Four screws press each coil of an oil-filled transformer from above, through disc springs. Under each spring stack we need a block that passes the force to the half ring on the coil and keeps the steel away from the winding.

Sizes are in mm from the coil's axis, x along the row of coils and y across. The half ring reaches from radius 106 to 203, but only where x is over 36 and y under 172. Under it lie two windings, at radii 106 to 134 and 147 to 203; load both. The screw stands at x = 73.3, y = 127, on a radius at 60° to x.

On top lies a steel shoe of 60 x 40 with the springs. A 16 mm guide pin comes down through it, up to 7.5 below its underside. Between ring and shoe there is 19 of height while the springs are still free. Each screw gives 3.9 kN. The oil reaches 100 °C. Yearly need: 6000.

A plain block of 80 x 40 x 15 does this, lying along the radius with the screw over its middle. It then reaches from radius 106.6 to 186.6, over all but the edge of the inner winding and most of the outer one.

The ring's edges set both sizes. The inner corner stands at x = 106.6 x 0.5 - 20 x 0.87 = 36, right at the ring's cut, and the outer corner at y = 171.6, just inside 172. A wider or longer block would overhang.

The pressure on the ring is low: 3900 / (80 x 40 - 254) = 1.3 MPa. Densified wood bears that easily, soaks up oil and insulates. It keeps the shoe 15 above the ring, and the pin at least 7.5. The height also leaves 4 of play while the springs are free.

An 18 mm hole gives the guide pin 1 of play all round. It goes right through, so the part is sawn from a batten and drilled once.

The model, in FreeCAD:

```python
"""Press block. It lies on the half ring, under a pressure screw; the guide pin reaches into its hole.

The origin is on the ring, under the screw's middle, not on the coil's axis; x runs outward along the coil's radius, and z up."""

import FreeCAD as App
import Part
from FreeCAD import Vector

BLOCK_W = 40
PRESS_BLOCK_L = 80
PRESS_BLOCK_H = 15
CLEAR = {8: 9, 10: 11, 12: 14, 16: 18}
length = PRESS_BLOCK_L
width = BLOCK_W
thickness = PRESS_BLOCK_H
holes = [(0, 0)]
hole_d = CLEAR[16]

result = Part.makeBox(length, width, thickness, Vector(-length / 2, -width / 2, 0))
for x, y in holes:
    result = result.cut(Part.makeCylinder(hole_d / 2, thickness, Vector(x, y, 0)))

Part.show(result)
```
